- Rear body of a 38 mm square servo motor; 50,000 a year, IP65.
- Datum: joint face, z rearward to 33.5; +Y (90 degrees) is the cable side.
- Frame: 35 mm H7 bore; M3 threads on a 45 mm circle, at the corners; 2 mm dowel at radius 19.8, 304 degrees.
- Brake, 0.42 N m: 32 mm body seating at z = 25, then 29.2 mm to z = 29, with a 20 mm recess in its back down to z = 24.5; M2 threads at radius 12.1, at 90, 210, 330 degrees; 6.4 mm terminal at +Y, plug to z = 11.8.
- Bearing: 15 x 5 mm, front at z = 26, 1.3 mm spring behind; 16 N radial.
- Rear face: 10.44 mm spigot; 1.4 mm peg at radius 12.8, 305 degrees; M2 screws at that radius, at 15, 165, 270 degrees, and at (-16, 8.5), (16, -8.5). Gasket 23.4 mm wide reaches y = 21.8.
- Cable side: 9.5 mm socket to z = 2.3; M2 at z = 18.2; earth M3 at x = -7, z = 5.8.

One casting has to line up frame, brake, bearing and encoder. A380 is die-cast, and the 34.98 mm spigot, brake bore and bearing seat are turned in one chucking, so the bearing runs true to the frame.

The bore is 32.2 mm, leaving 2.9 mm of wall at the flats. It ends in a turned shoulder at z = 25. The cast floor lies at z = 29.3, clear of the brake, so its finish doesn't matter. A boss rises from the floor to carry the bearing at z = 26, inside the brake's length. The seat runs to z = 32.3, which leaves the spring its 1.3 mm.

The terminal has a 6.6 mm slot, open at the front, so the brake slides in with its pins fitted. A wider notch shares the socket's window with the frame.

The encoder's gasket reaches beyond the square, so a pad 25 mm wide and 2.5 mm high extends the rear face. Four 3.6 mm holes take the corner screws. The dowel's hole has 0.1 mm of play, since the spigot does the centring.

The part in FreeCAD (millimetres):

```python
"""Brake housing.

The part's joint face is z = 0. JOINT_Z and the other stations are millimetres behind the motor's mounting face.
"""

import FreeCAD as App
import Part
from FreeCAD import Vector
from math import cos, radians, sin, tan

SIDE, CORNER_R, EDGE = 38, 3, 0.3
HALF = SIDE / 2
JOINT_Z = 64.5
REAR_Z = 98
MOUNT_PCD = 45
INNER_R = 0.5
M2_CLEAR = 2.4
DOWEL_D = 2
DOWEL_R = 19.8
DOWEL_ANGLE = 304
DOWEL_DEPTH = 3.5
DOWEL_PLAY = 0.1
SLIP = 0.02
REAR_BEARING = (6, 15, 5, 8.9)
STATOR_D = 35
WINDOW_W, WINDOW_Z, WINDOW_R, WINDOW_DEPTH = 10.5, (61.6, 67.6), 1.5, 4  # the stator socket's way up through frame and brake housing
YOKE_D = 32
YOKE_Z = 74.5
YOKE_L = 19
YOKE_PLAY = 0.2
YOKE_BACK_D = (29.2, 28.4)
YOKE_STEP_L = 4
LUG = (6.4, 2.6, 3.2)
YOKE_SCREW_R = 12.1
YOKE_SCREW_ANGLES = (90, 210, 330)
HOUSING_L, PAD_W, PAD_L, PAD_H = REAR_Z - JOINT_Z, 25, 10, 2.5
SPIGOT_L, BOSS_D, REAR_BEARING_Z, WASHER_GAP, REAR_HOLE_D, FLOOR_GAP = 1.5, 18.8, 90.5, 1.3, 10.5, 0.3
TIE_HOLE_D = 3.6
YOKE_CBORE = (4.2, 2.3)
LUG_SLOT_W = LUG[0] + 0.2
LUG_SLOT_Z = 77.4
EARTH_AT = (-7, 70.3)
REAR_WALL_Z = YOKE_Z + YOKE_L + FLOOR_GAP
BOARD_POST_R = 12.8
BOARD_POST_ANGLES = (15, 165, 270)
CARRIER_PEG_ANGLE = 305
LID_Z = 44
LID_SCREWS = ((-11, 11.5), (11, 11.5), (0, 38.7))
COVER_SCREWS = ((-16, 8.5), (16, -8.5))


def polar(r, angle):
    return r * cos(radians(angle)), r * sin(radians(angle))


def circle_of(r, angles):
    return [polar(r, a) for a in angles]


CORNERS = circle_of(MOUNT_PCD / 2, (45, 135, 225, 315))
YOKE_SCREWS = circle_of(YOKE_SCREW_R, YOKE_SCREW_ANGLES)
BOARD_POSTS = circle_of(BOARD_POST_R, BOARD_POST_ANGLES)
CARRIER_PEG = polar(BOARD_POST_R, CARRIER_PEG_ANGLE)
DOWEL_AT = polar(DOWEL_R, DOWEL_ANGLE)


def half_section(points):
    """A face of (radius, z) points, to revolve about Z; a third number rounds that corner."""
    corners = [Vector(p[0], 0, p[1]) for p in points]
    edges, at = [], corners[0]
    for i in range(1, len(points)):
        corner = corners[i]
        if len(points[i]) == 3:
            radius = points[i][2]
            back = (corners[i - 1] - corner).normalize()
            ahead = (corners[(i + 1) % len(corners)] - corner).normalize()
            half = back.getAngle(ahead) / 2
            start = corner + back * (radius / tan(half))
            end = corner + ahead * (radius / tan(half))
            middle = corner + (back + ahead).normalize() * (radius / sin(half) - radius)
            edges.append(Part.LineSegment(at, start).toShape())
            edges.append(Part.Arc(start, middle, end).toShape())
            at = end
        else:
            edges.append(Part.LineSegment(at, corner).toShape())
            at = corner
    edges.append(Part.LineSegment(at, corners[0]).toShape())
    return Part.Face(Part.Wire(edges))


def turned(points):
    return half_section(points).revolve(Vector(0, 0, 0), Vector(0, 0, 1), 360)


def top_notch(width, end, face):
    """A notch through the cable side that ends at z = end; it is drawn from z = face, ahead of the spigot, so that it is open at the front."""
    notch = Part.makeBox(width, WINDOW_DEPTH, end - face, Vector(-width / 2, HALF - WINDOW_DEPTH, face))
    rounded = [e for e in notch.Edges
               if abs(e.CenterOfMass.z - end) < 1e-4 and abs(abs(e.CenterOfMass.x) - width / 2) < 1e-4]
    return notch.makeFillet(WINDOW_R, rounded)


def housing_body():
    """The brake housing's outside from its joint face."""
    body = Part.makeBox(SIDE, SIDE, HOUSING_L, Vector(-HALF, -HALF, 0))
    body = body.makeFillet(CORNER_R, [e for e in body.Edges if abs(e.CenterOfMass.z - HOUSING_L / 2) < 1e-4])
    lean = PAD_H * tan(radians(5))
    # pad under the encoder cover's gable
    gable = Part.Face(Part.makePolygon([
        Vector(-PAD_W / 2, HALF, HOUSING_L),
        Vector(PAD_W / 2, HALF, HOUSING_L),
        Vector(PAD_W / 2 - lean, HALF + PAD_H, HOUSING_L),
        Vector(-PAD_W / 2 + lean, HALF + PAD_H, HOUSING_L),
        Vector(-PAD_W / 2, HALF, HOUSING_L),
    ])).extrude(Vector(0, 0, -PAD_L))
    side = Part.Face(Part.makePolygon([
        Vector(-PAD_W, HALF, HOUSING_L - PAD_L),
        Vector(-PAD_W, HALF + PAD_H, HOUSING_L - PAD_L + lean),
        Vector(-PAD_W, HALF + PAD_H, HOUSING_L),
        Vector(-PAD_W, HALF, HOUSING_L),
        Vector(-PAD_W, HALF, HOUSING_L - PAD_L),
    ])).extrude(Vector(2 * PAD_W, 0, 0))
    body = body.fuse(gable.common(side)).removeSplitter()
    # inside corners round the foot of the pad
    foot = [e for e in body.Edges
            if abs(e.CenterOfMass.y - HALF) < 1e-4
            and HOUSING_L - PAD_L - 0.01 < e.CenterOfMass.z < HOUSING_L - 0.01]
    return body.makeFillet(INNER_R, foot)


HOUSING_BORE_R, HOUSING_FLOOR = (YOKE_D + YOKE_PLAY) / 2, REAR_WALL_Z - JOINT_Z
SEAT_MOUTH = REAR_BEARING_Z - JOINT_Z
SEAT_FLOOR = SEAT_MOUTH + REAR_BEARING[2] + WASHER_GAP
SPIGOT = [((STATOR_D - SLIP) / 2, 0), ((STATOR_D - SLIP) / 2, EDGE - SPIGOT_L), ((STATOR_D - SLIP) / 2 - EDGE, -SPIGOT_L)]
BORE_END = YOKE_Z + YOKE_L - YOKE_STEP_L - JOINT_Z  # the yoke seats on this turned shoulder, clear of the cast floor
HOUSING_BORE = [(HOUSING_BORE_R + EDGE, -SPIGOT_L), (HOUSING_BORE_R, EDGE - SPIGOT_L), (HOUSING_BORE_R, BORE_END), (YOKE_BACK_D[0] / 2 + 0.5, BORE_END)]
HOUSING_WELL = [(YOKE_BACK_D[1] / 2 + 0.7, HOUSING_FLOOR, 0.5), (BOSS_D / 2, HOUSING_FLOOR, 0.5), (BOSS_D / 2 - EDGE, SEAT_MOUTH)]
HOUSING_SEAT = [(REAR_BEARING[1] / 2 + EDGE, SEAT_MOUTH), (REAR_BEARING[1] / 2, SEAT_MOUTH + EDGE), (REAR_BEARING[1] / 2, SEAT_FLOOR), (REAR_HOLE_D / 2, SEAT_FLOOR), (REAR_HOLE_D / 2, HOUSING_L)]
COVER_THREAD_L, LOCATOR_HOLE = 5.5, (1.6, 2)


def rear_hole(x, y, diameter, depth):
    """A hole drilled from the rear face."""
    return Part.makeCylinder(diameter / 2, depth, Vector(x, y, HOUSING_L - depth))


housing = housing_body()
housing = housing.fuse(turned([(0, 0), *SPIGOT, (0, -SPIGOT_L)])).removeSplitter()
housing = housing.cut(turned([(0, -SPIGOT_L), *HOUSING_BORE, *HOUSING_WELL, *HOUSING_SEAT, (0, HOUSING_L)]))

holes = [Part.makeCylinder(TIE_HOLE_D / 2, HOUSING_L, Vector(x, y, 0)) for x, y in CORNERS]
for x, y in YOKE_SCREWS:
    holes.append(rear_hole(x, y, *YOKE_CBORE))
    holes.append(rear_hole(x, y, M2_CLEAR, HOUSING_L - HOUSING_FLOOR))
for x, y in BOARD_POSTS:  # M2 for the encoder
    holes.append(rear_hole(x, y, 2, HOUSING_L - HOUSING_FLOOR))
for x, y in COVER_SCREWS:  # M2 for its cover
    holes.append(rear_hole(x, y, 2, COVER_THREAD_L))
holes.append(rear_hole(*CARRIER_PEG, *LOCATOR_HOLE))
holes.append(Part.makeCylinder((DOWEL_D + DOWEL_PLAY) / 2, DOWEL_DEPTH, Vector(*DOWEL_AT, 0)))
housing = housing.cut(holes)

for width, end in ((WINDOW_W, WINDOW_Z[1]), (LUG_SLOT_W, LUG_SLOT_Z)):  # ways of the stator's socket and the brake's lug
    housing = housing.cut(top_notch(width, end - JOINT_Z, -SPIGOT_L - WINDOW_R))
# M2 for the power cover
housing = housing.cut(Part.makeCylinder(2 / 2, 4, Vector(0, HALF, LID_Z + LID_SCREWS[2][1] - JOINT_Z), Vector(0, -1, 0)))
# M3 for the earth wire
housing = housing.cut(Part.makeCylinder(3 / 2, 6, Vector(EARTH_AT[0], HALF, EARTH_AT[1] - JOINT_Z), Vector(0, -1, 0)))

result = housing.removeSplitter()
Part.show(result)
```
